Design the part that holds a 13 kg servo motor in a robot's wrist, where the motor can only enter from the gear side, through a 145 mm square opening. From the motor's axis and flange face: the motor has a 122 mm square flange, a 110 mm spigot 9 mm long with a 2 mm O-ring round it and four M8 holes on a 145 mm circle, on the diagonals; the housing offers a ledge round the opening, level with the flange face; and a 184 mm gear turns 19 mm beyond that face, centred 138 mm ahead. The gears need the motor's axis held true against about 30 N m, and their oil must stay on their side. Behind the motor the housing's outside ends 120 mm from the axis, 95 mm above and below it, with corners of 62 mm radius. Yearly need: 1,500.

Since the motor passes through the opening, something larger than the opening has to carry it in and close it. This is a 12 mm plate, 195 × 156 mm, milled from C45 flat bar. Its machined outline fits a pocket in the housing, and its 110 mm bore takes the spigot, so together they set the gears' centre distance.

- **Motor screws:** four M8 threads go right through the plate, and the screws enter from the motor's side. The threads open into the oil outside the spigot's O-ring, so the screws go in with sealant on them.
- **Housing screws:** four M8 at 85 mm ahead of and behind the axis, outside the opening. Their heads are sunk 6 mm. Unsunk, 8 mm heads would stand 20 mm from the flange face, and the front two would hit the gear at 19.
- **Rear corners:** cut off at a slant, which leaves at least 15 mm of housing wall. A plain rounded corner would leave about 8.
- **Edge:** a land of at least 5.5 mm round the opening takes sealant.

The part in OpenSCAD (millimetres):

```openscad
/*
Motor plate.

The motor's axis runs along y, at x = -320 and z = 0; its flange face lies at y = -148. The gears are toward -y, ahead is +x and up is +z.
*/

$fn = 96;
eps = 0.01;

SCREW = 8;
CLEARANCE = 9;
HEAD = 13;  // ISO 4762: diameter

RING_LEAD = [1.2, 60];  // the lead-in of a bore that an O-ring is pushed into: so wide a side, on a cone of so many degrees
SPIGOT = 110;
BOLT_CIRCLE = 145;

MOTOR_5_Y = -148;
MOTOR_5_AT = [-320, 0];
GEAR_ROOM_Y = -160;
PLATE_T = MOTOR_5_Y - GEAR_ROOM_Y;
MOTOR_PLATE = [[98, 78], [-72, 78], [-97, 42], [-97, -42], [-72, -78], [98, -78]];
CORNER_R = 14;
PLATE_BOLTS = [[-85, 30], [-85, -30], [85, 60], [85, -60]];
PLATE_GRIP = 6;

// The plate lies on z = 0 with its flange face, and its gear side is up.
module blank() {
    linear_extrude(PLATE_T)
        offset(r = CORNER_R) offset(delta = -CORNER_R)
            polygon(MOTOR_PLATE);
}

// A milled round seat, with a lead-in at its mouth.
module seat() {
    slope = tan(RING_LEAD[1] / 2);
    lead_depth = RING_LEAD[0] / slope;

    translate([0, 0, -eps])
        cylinder(h = PLATE_T + 2 * eps, d = SPIGOT, $fn = 240);
    translate([0, 0, -eps])
        cylinder(h = lead_depth + eps,
                 r1 = SPIGOT / 2 + RING_LEAD[0] + eps * slope,
                 r2 = SPIGOT / 2, $fn = 240);
}

module motor_screw_holes() {
    for (angle = [45 : 90 : 315])
        rotate(angle)
            translate([BOLT_CIRCLE / 2, 0, -eps])
                cylinder(h = PLATE_T + 2 * eps, d = SCREW);
}

// Clearance holes with counterbores for the heads of the socket screws.
module plate_bolt_holes() {
    for (at = PLATE_BOLTS)
        translate(at) {
            translate([0, 0, -eps])
                cylinder(h = PLATE_T + 2 * eps, d = CLEARANCE);
            translate([0, 0, PLATE_GRIP])
                cylinder(h = PLATE_T - PLATE_GRIP + eps, d = HEAD + 2);
        }
}

translate([MOTOR_5_AT[0], MOTOR_5_Y, MOTOR_5_AT[1]])
    rotate([90, 0, 0])
        difference() {
            blank();
            seat();
            motor_screw_holes();
            plate_bolt_holes();
        }
```
